Design the moving half of a freezer door's stop. It is fixed under the door and ends the swing at 115° against a lug on the lower hinge.

Seen from above with the door shut, the cabinet is at the back and the door opens anticlockwise. The datum is the axis of the hinge pin, 7.8 mm across. The door's underside reaches 16 mm right, 22 mm forward and 22 mm back. Two 3.5 mm screws go up into it, 89 mm left, and 31 mm left and 14 mm forward.

The lug's stop face is radial, from 15 to 23 mm out, 70° from the right towards the cabinet. The lug extends 10 mm beyond that face and ends 0.5 mm below the door. The door stands, through your part, on a fixed boss of 13 mm diameter whose top is 3 mm below the door; the load is 170 N at most.

Somebody may push the open door further with 100 N, 578 mm from the pin. 2,000 a year, near a floor that gets wet.

The push makes 100 × 578 = 58 N·m, so a plastic stop moulded on the door would have to bear 3 kN at 19 mm. I use a flat plate of S355, laser-cut and coated with black zinc flake. It is 3 mm thick and fills the space between boss and door, so it is also the washer the door turns on.

The stop edge must reach 70° after turning 115°, so with the door shut it points to −45°, forward and right. It ends 22.5 mm out and overlaps the lug by 7.5 × 2.5 mm: 3,000 / 19 = 160 MPa, below 355 MPa.

Elsewhere the lug needs a free path. There the plate is a disc of 14 mm radius, 1 mm inside the lug's.

A tail reaches 95 mm to the left, to the far screw. At 89 mm that screw sees at most 58 N·m / 89 mm = 650 N; its hold in the door needs a test. An 8.1 mm hole lets the plate turn on the pin.

CAD program (FreeCAD, mm):

```python
"""Door stop. Its finger meets the lower hinge's lug edge on at full swing.

The origin is on the floor, at the middle of the cabinet's front; x points right, y back and z up.
The hinge pin's axis stands at PIVOT.
"""

import FreeCAD as App
import Part
from FreeCAD import Vector

PIVOT = Vector(281, -38, 0)
PIN_D = 8
STOP_T = 3
STOP_ANGLE = -45
CLOSER_Z = (37, 46)
CLOSER_SCREWS = [(192, PIVOT.y), (250, PIVOT.y - 14)]
Z = Vector(0, 0, 1)


def holes(places, d, length):
    return [Part.makeCylinder(d / 2, length, at, Z) for at in places]


def on_z(z, places):
    return [Vector(x, y, z) for x, y, *_ in places]


swing = App.Rotation(Z, STOP_ANGLE)
finger, tail = swing.multVec(Vector(22.5, 0, 0)), CLOSER_SCREWS[0][0] - 6 - PIVOT.x

# The outline is drawn about the pivot
outline = Part.makePolygon([
    Vector(0, 14, 0),
    Vector(tail, 14, 0),
    Vector(tail, -21, 0),
    Vector(finger.x, -21, 0),
    finger,
    swing.multVec(Vector(14, 0, 0)),
])
boss = Part.Arc(swing.multVec(Vector(14, 0, 0)), Vector(14, 0, 0), Vector(0, 14, 0)).toShape()
stop = Part.Face(Part.Wire(outline.Edges + [boss])).extrude(Z * STOP_T)

corners = [e for e in stop.Edges if e.BoundBox.ZLength > STOP_T / 2 and e.CenterOfMass.Length > 25]
stop = stop.makeFillet(3, corners)
stop = stop.translated(PIVOT + Z * CLOSER_Z[1])

stop = stop.cut(
    holes(on_z(CLOSER_Z[1], [PIVOT]), PIN_D + 0.1, STOP_T)
    + holes(on_z(CLOSER_Z[1], CLOSER_SCREWS), 3.8, STOP_T)
)

result = stop
Part.show(result)
```
